A vertical ball screw hangs in two 608 bearings. A lock nut above them must pull on the upper bearing's inner ring and touch nothing else. This part goes between the two. Datum: the top of that inner ring.

The ring is 8 mm inside and 12.5 mm outside; the outer ring begins at 12.6 mm. A fixed cap with an 18 mm hole lies from 0 to 2 mm up, and its screw heads end at 5 mm. The journal is 8 mm, and becomes an M8 x 1 thread 1 mm below the nut. The nut is 14 mm across and 6.5 mm high, and is locked by a set screw at half its height, reached from the side.

The screw carries up to 175 N along its axis. 200 a year.

The part is a plain ring, and its two faces matter most: they must be parallel, or the nut bends the journal. It is turned and bored from 303 bar, parted off, then faced to length.

The outside is 11.5 mm, within the inner ring's 12.5, so it can't rub on the outer ring. The 8.1 mm bore slides over the journal and thread.

At 5 mm long it lifts the nut's underside level with the tops of the cap's screw heads. The set screw then sits 8.25 mm up, and its key passes above the heads whichever way the nut ends up facing.

The ring's section is 52 mm², so 175 N causes only 3.4 MPa.

CAD program (build123d, mm):

```python
"""Bearing sleeve."""

from build123d import *

STANDING = (Align.CENTER, Align.CENTER, Align.MIN)
SLEEVE_D = 11.5
SLEEVE_BORE = 8.1
SLEEVE_H = 5


def barrel(d, z0, z1, mode=Mode.ADD):
    with Locations((0, 0, min(z0, z1))):
        Cylinder(d / 2, abs(z1 - z0), align=STANDING, mode=mode)


with BuildPart() as part:
    barrel(SLEEVE_D, 0, SLEEVE_H)
    barrel(SLEEVE_BORE, 0, SLEEVE_H, Mode.SUBTRACT)

result = part.part
```
